This is the helmet-like head of a hand-posed toy robot, with a high crown and a narrow jaw, and it clicks onto a 7 mm neck ball (its stem is 4.2 mm thick at the ball and 5.2 mm at the chest), whose centre is the datum. It turns all the way round, tilts 11° and nods 14° above a chest whose top lies 5.6 mm below, with a dish 1 mm deep and 21.2 × 16 mm at its floor, and it must hold its own weight, about 1 N mm, for months indoors. A coloured visor bar, 21.2 mm wide and 5.3 mm high, goes into its front from 4.1 to 9.4 mm above the datum and from 9 to 4.8 mm ahead of it, with a notch 6 mm wide and 1.2 mm deep in the middle of its back; the yearly need is 20 heads.

A head that holds for months needs a spring under low stress. Two tongues hang from the crown and pinch the ball. Each is 12 mm long to the ball's centre, 11.8 mm wide and 1.4 mm thick at the root. At about 2.3 N the root sees 2.3 × 12 / 3.85 = 7.2 MPa, modest for PETG.

The head is printed on its back, with both tongues standing on the bed, so they bend along the layers.

The visor's recess and the tongues compete for depth. The slit round the tongues ends 3.7 mm ahead of the ball and the recess begins at 4.8 mm, which leaves a 1.1 mm wall. A key in the recess fits the visor's notch and centres it for gluing.

The crown rises to 16.6 mm, 4.6 mm above the tongues' roots. Below the visor the front corners are cut by 5.3 mm, against 1.8 mm above, which makes the jaw narrow.

The model, in CadQuery:

```python
"""Tall head."""

from math import radians, sqrt, tan
import cadquery as cq

GLUE = 0.15  # above and below the glued visor, and round the key
GAP = 0.3  # between faces that pass each other
SLIT, SWING, ROOF = 0.6, 1.4, 0.9  # round a springy tongue, behind its tip, and over one that stands on the printer's bed
CATCH = 0.3  # a cheek bends so much further while its ball clicks in or out
SEAT_WALL, SEAT_RELIEF = 60, 0.2  # a seat is a steep countersink, which grips its ball on the rim alone; the least room over its floor
NECK_BALL, NECK_GAP, NECK_TRAVEL = 7, 4.6, 0.4
FLARE_LONG, FLARE_DEEP = 2.5, 0.9
TONGUE_INNER, TONGUE_T, TONGUE_TIP = 3.9, 1.4, 0.9
TONGUE_LENGTH, TONGUE_REACH = 12, 2.8
NECK_JAW = 3  # how far the jaws reach above the ball
HEAD_W, HEAD_BOTTOM, HEAD_CORNER = 21.2, -4.5, 3.5
HEAD_D = 18
TALL_TOP = 16.6
VISOR_TOP = 9.4
FACE_BEVEL = 1.8
SLIT_BOTTOM = 4.1
JAW_BEVEL = 5.3
SLIT_D = 4.2
KEY_W, KEY_D = 6, 1.2  # the key behind the visor
THROUGH = 30

w, d = HEAD_W / 2, HEAD_D / 2


def both_sides(half):
    """The whole of an outline that is symmetric about its second axis."""
    return [*half, *[(-u, v) for u, v in reversed(half) if u]]


def upright(points, bottom, top):
    """A plan extruded between two heights."""
    return cq.Workplane("XY", origin=(0, 0, bottom)).polyline(points).close().extrude(top - bottom)


def head_plan(bevel):
    """A head in plan, with this bevel at its front corners."""
    return both_sides([(w - bevel, -d), (w, bevel - d), (w, d - HEAD_CORNER), (w - HEAD_CORNER, d)])


def groove(r, x):
    """Room for a ball's neck below the ball, which flares toward the head's bottom."""
    points = [(0, 0), (r, 0), (r, HEAD_BOTTOM + FLARE_LONG), (r + FLARE_DEEP, HEAD_BOTTOM), (0, HEAD_BOTTOM)]
    return cq.Workplane("XZ", origin=(x, 0, 0)).polyline(points).close().revolve(360, (0, 0), (0, 1))


head = upright(head_plan(JAW_BEVEL), HEAD_BOTTOM, SLIT_BOTTOM).union(
    upright(head_plan(FACE_BEVEL), SLIT_BOTTOM, TALL_TOP)
)
brow = (
    cq.Workplane("YZ")
    .polyline([(-d, TALL_TOP - FACE_BEVEL), (FACE_BEVEL - d, TALL_TOP), (-d, TALL_TOP)])
    .close()
    .extrude(w, both=True)
)
visor_plan = both_sides([
    (w + GLUE, -d - GLUE),
    (w + GLUE, SLIT_D - d),
    (KEY_W / 2 - GLUE, SLIT_D - d),
    (KEY_W / 2 - GLUE, SLIT_D - KEY_D + GLUE - d),
])
head = head.cut(brow).cut(upright(visor_plan, SLIT_BOTTOM - GLUE, VISOR_TOP + GLUE))

# Two tongues hang from the crown, and their jaws pinch the neck's ball
face, outer = NECK_GAP / 2, TONGUE_INNER + TONGUE_T
neck = outer - TONGUE_TIP
slit = (
    cq.Workplane("XZ", origin=(0, d + ROOF, 0))
    .polyline([
        (TONGUE_INNER - SLIT, TONGUE_LENGTH),
        (neck - SLIT, NECK_JAW + SLIT),
        (face - SLIT, NECK_JAW + SLIT),
        (face - SLIT, HEAD_BOTTOM - SLIT),
        (outer + SWING, HEAD_BOTTOM - SLIT),
        (outer + SLIT, TONGUE_LENGTH),
    ])
    .close()
    .extrude(d + TONGUE_REACH + 2 * ROOF)
)
tongue = (
    cq.Workplane("XZ", origin=(0, d, 0))
    .polyline([
        (TONGUE_INNER, TONGUE_LENGTH),
        (neck, NECK_JAW),
        (face, NECK_JAW),
        (face, HEAD_BOTTOM),
        (outer, HEAD_BOTTOM),
        (outer, TONGUE_LENGTH),
    ])
    .close()
    .extrude(d + TONGUE_REACH)
)
head = head.cut(slit).cut(slit.mirror("YZ")).union(tongue).union(tongue.mirror("YZ"))

# In two cheeks: room for a ball, its seats, and the grooves to them
r = NECK_BALL / 2
rim = sqrt(r**2 - (face + NECK_TRAVEL) ** 2)
floor = r - NECK_TRAVEL + SEAT_RELIEF
seat = (
    cq.Workplane("XY")
    .polyline([(face, 0), (face, rim), (floor, rim - (floor - face) / tan(radians(SEAT_WALL))), (floor, 0)])
    .close()
    .revolve(360, (0, 0), (1, 0))
)
cheek = seat.union(
    groove(r, -NECK_TRAVEL - CATCH).intersect(
        cq.Workplane("XY")
        .box(NECK_BALL - face, THROUGH, THROUGH, centered=(False, True, True))
        .translate((face, 0, 0))
    )
)
room = (
    cq.Workplane("XY")
    .sphere(r + GAP)
    .union(groove(r + GAP, 0))
    .intersect(cq.Workplane("XY").box(NECK_GAP, THROUGH, THROUGH))
)

result = head.cut(room).cut(cheek).cut(cheek.mirror("YZ"))
```
